We need the removable bowl of a self-cleaning litter box, 30,000 a year, holding 5 kg of litter, about 5 L, and a 13 kg cat (180 N in all), rinsed under a tap and slid out level to the front. From the chamber's centre: a comb sweeps to radius 242; the fixed wall above ends 130.5 down, between radii 207.4 and 211.5, and drips; side frames stand at ±222.5; the deck is 251.5 down, with runners whose tops are 247.5 down at ±85 and ±121.5 from the middle, the inner pair having 1.2 mm bumps that end 95.4 forward and 93.3 rearward. A guide ring on the deck, of inside radius 130.6 and open to the front, stops the bowl, and a sliding tread comes in underneath as far as 100 forward of centre.

Urine, scratching and rinsing call for PP, moulded in one draw with a 3.5 mm wall.

The inside is a 245 radius, so the comb passes 3 mm off, and about 2 at the raised litter marks. Filled 87 deep, to the upper mark, it holds π x 87² x (3 x 245 - 87)/3 = 5.1 L. A lower mark shows the least fill.

The rim flares from radius 203 to a crest at 212.8, 132.5 down. That lies outside the fixed wall's edge, so drips fall in without a seal. The 2 mm gap above still leaves 0.8 when the bowl rides over the bumps.

A round foot of 130 radius fits the guide ring with about 0.6 to spare. It is cut flat 95 forward, which clears the tread, and its front and rear each drop behind a pair of bumps. Two skids lie on the inner runners and share the load.

In front, the rim's skirt hangs to 26 below the crest over some 134 mm, as a grip.

The model, in FreeCAD:

```python
"""Basin."""

import math
import FreeCAD as App
import Part
from FreeCAD import Vector

FAR = 400  # beyond every piece
DRAFT = 0.6
WALL = 3.5  # outer shells, base and step
LINER_WALL = 3.5  # liners and basin
CHAMBER_R = 245
BASIN_RIM, BASIN_FLARE, BASIN_CREST_R, BASIN_FLANGE_R = -132.5, -137, 212.8, 215.2  # the rim flares out under the liner's edge and catches what drips from it
BASIN_FOOT_R, BASIN_FOOT_Y, BASIN_SKID, BASIN_GRIP, LITTER_MARKS = 130, -95, 78, (36, 26), (-158, -178)
BASIN_GATE_Z = -CHAMBER_R - LINER_WALL - 0.5
RUNNER_X = 85
RUNNER_HIGH = 4
DECK_UNDER = -255
DECK_TOP = DECK_UNDER + WALL

ORIGIN = Vector(0, 0, 0)
AXIS_Z = Vector(0, 0, 1)


def tan(a):
    return math.tan(math.radians(a))


def wedge(x0, x1, y0, y1, root, tip, draft=DRAFT):
    """A drafted block with these sizes at its tip."""
    sections = []
    for z, g in ((root, abs(tip - root) * tan(draft)), (tip, 0)):
        corners = [(x0 - g, y0 - g), (x1 + g, y0 - g), (x1 + g, y1 + g), (x0 - g, y1 + g), (x0 - g, y0 - g)]
        sections.append(Part.makePolygon([Vector(x, y, z) for x, y in corners]))
    return Part.makeLoft(sections, True, True)


def turned(points, angle=360):
    """An outline in radius and height, turned about Z from the X axis."""
    outline = Part.makePolygon([Vector(r, 0, z) for r, z in points + points[:1]])
    return Part.Face(outline).revolve(ORIGIN, AXIS_Z, angle)


def cone(place, root, tip, d, draft=DRAFT):
    """A round post, d across at its tip."""
    high = abs(tip - root)
    return Part.makeCone(d / 2 + high * tan(draft), d / 2, high, Vector(*place, root), Vector(0, 0, tip - root))


def hoop(r0, r1, root, tip, angle=360, draft=DRAFT):
    """A round rib with these radii at its tip."""
    g = abs(tip - root) * tan(draft)
    return turned([(r0 - g, root), (r1 + g, root), (r1, tip), (r0, tip)], angle)


def radius(sphere, z):
    return math.sqrt(sphere**2 - z**2)


def arc(sphere, a, b):
    """An arc about the origin from a to b."""
    return Part.Arc(a, (a + b).normalize() * sphere, b).toShape()


out, under, foot = CHAMBER_R + LINER_WALL, BASIN_RIM - 3, DECK_TOP + RUNNER_HIGH

bottom = Vector(0, 0, -CHAMBER_R)
flare = Vector(radius(CHAMBER_R, BASIN_FLARE), 0, BASIN_FLARE)
hem = [(BASIN_FLANGE_R, BASIN_RIM), (BASIN_FLANGE_R - 0.2, under - 8), (BASIN_FLANGE_R - 2.4, under - 8), (BASIN_FLANGE_R - 2.6, under - 0.5)]
shoulder = Vector(radius(out, BASIN_FLARE - 2.5), 0, BASIN_FLARE - 2.5)
rim = Part.makePolygon([flare, Vector(BASIN_CREST_R, 0, BASIN_RIM)] + [Vector(r, 0, z) for r, z in hem] + [shoulder])
pip = Vector(2.2, 0, -radius(out, 2.2))  # for the gate
gate = Part.makePolygon([pip, Vector(2.1, 0, BASIN_GATE_Z), Vector(0, 0, BASIN_GATE_Z), bottom])
profile = Part.Wire([arc(CHAMBER_R, bottom, flare)] + rim.Edges + [arc(out, shoulder, pip)] + gate.Edges)
basin = Part.Face(profile).revolve(ORIGIN, AXIS_Z, 360)

# the foot, flat in front, where the step's tread passes
stand = cone((0, 0), -200, foot, 2 * BASIN_FOOT_R).common(wedge(-FAR, FAR, BASIN_FOOT_Y, FAR, -200, foot))
hollow = cone((0, 0), foot, -200, 2 * (BASIN_FOOT_R - 2.7)).common(wedge(-FAR, FAR, BASIN_FOOT_Y + 2.7, FAR, foot, -200))
stand = stand.cut(hollow)
skids = [wedge(x - 1.2, x + 1.2, -BASIN_SKID, BASIN_SKID, -200, foot) for x in (RUNNER_X, -RUNNER_X)]  # skids, which lie on the deck's runners
ball = Part.makeSphere(CHAMBER_R + LINER_WALL / 2, ORIGIN, Vector(1, 0, 0))
pieces = [piece.cut(ball) for piece in [stand] + skids]

span, deep = BASIN_GRIP
grip = hoop(BASIN_FLANGE_R - 2.3, BASIN_FLANGE_R - 0.5, under - 7, BASIN_RIM - deep, span)
pieces.append(grip.rotated(ORIGIN, AXIS_Z, -90 - span / 2))  # the grip

for z in LITTER_MARKS:  # most and least litter
    r = radius(CHAMBER_R, z)
    mark = turned([(r - 1, z), (r + 1.2, z), (r + 1.2, z - 1.5), (r - 1.1, z - 1.5)], 16)
    pieces += [mark.rotated(ORIGIN, AXIS_Z, a - 8) for a in (45, 135)]

result = basin.fuse(pieces).removeSplitter()
Part.show(result)
```
